- Holds a touch screen in front of a dressed android, and lets it come off without undressing the figure.
- Datum: the front face of a 20 mm square steel tube in the figure's waist, to which this part is joined.
- The clothes lie about 88 mm ahead of the datum, with a 24 mm hole.
- The screen hangs on a round steel stem of 15.875 mm (5/8 inch). The stem's inner end must lie 72 mm ahead, and it has an M4 cross thread 40 mm from that end. The thread runs level, and its screw enters from the figure's right.
- The screen's middle is about 157 mm ahead and 39 mm to one side. It weighs 0.8 kg, and a guest may push on it with 50 N.
- Indoors, 50 a year.

A stem that must slide in and stay straight calls for a tube. I saw 120 mm of seamless 20 x 2 mm S355 tube and weld one end to the waist. It passes the 24 mm hole in the clothes. Even a precision tube's bore may be 0.15 mm under 16 mm and jam the stem, so ream the outer 50 mm to 16 mm once the screw hole is drilled. The stem then has 0.1 to 0.3 mm of play, which the screw takes up. The stem sits 48 mm deep, three times its diameter, so the screen doesn't nod when touched.

The tube ends about 32 mm outside the clothes. A single 4.5 mm hole through one wall, 112 mm from the weld, meets the stem's thread. That puts the screw about 24 mm in front of the cloth, where a key reaches it. The screw also stops the off-centre screen from turning.

A 50 N push down and the screen's own 8 N, at 157 mm, give 9.1 N m at the weld. Over 463 mm³ that is 20 MPa, so the bore and the hole in the clothes set the size, not strength.

CAD program (CadQuery, mm):

```python
"""Screen socket, drawn upright: z = 0 is the end welded to the waist's front face, and z runs ahead.
The screw hole faces +y, the figure's right; +x is up."""

import cadquery as cq

CLEAR = {2: 2.4, 3: 3.4, 4: 4.5, 5: 5.5, 6: 6.6, 8: 9}  # ISO 273 clearance holes

BODY_X = -8
BAR, BONE_D, TUBE_WALL = 20, 20, 2
STUB_END = -138
STUB_SCREW_X = -130

socket = (
    cq.Workplane("XY")
    .circle(BONE_D / 2)
    .circle(BONE_D / 2 - TUBE_WALL)
    .extrude(BODY_X - BAR / 2 - STUB_END)
)
screw_hole = (
    cq.Workplane("XZ")
    .center(0, BODY_X - BAR / 2 - STUB_SCREW_X)
    .circle(CLEAR[4] / 2)
    .extrude(-BONE_D)
)

result = socket.cut(screw_hole)
```
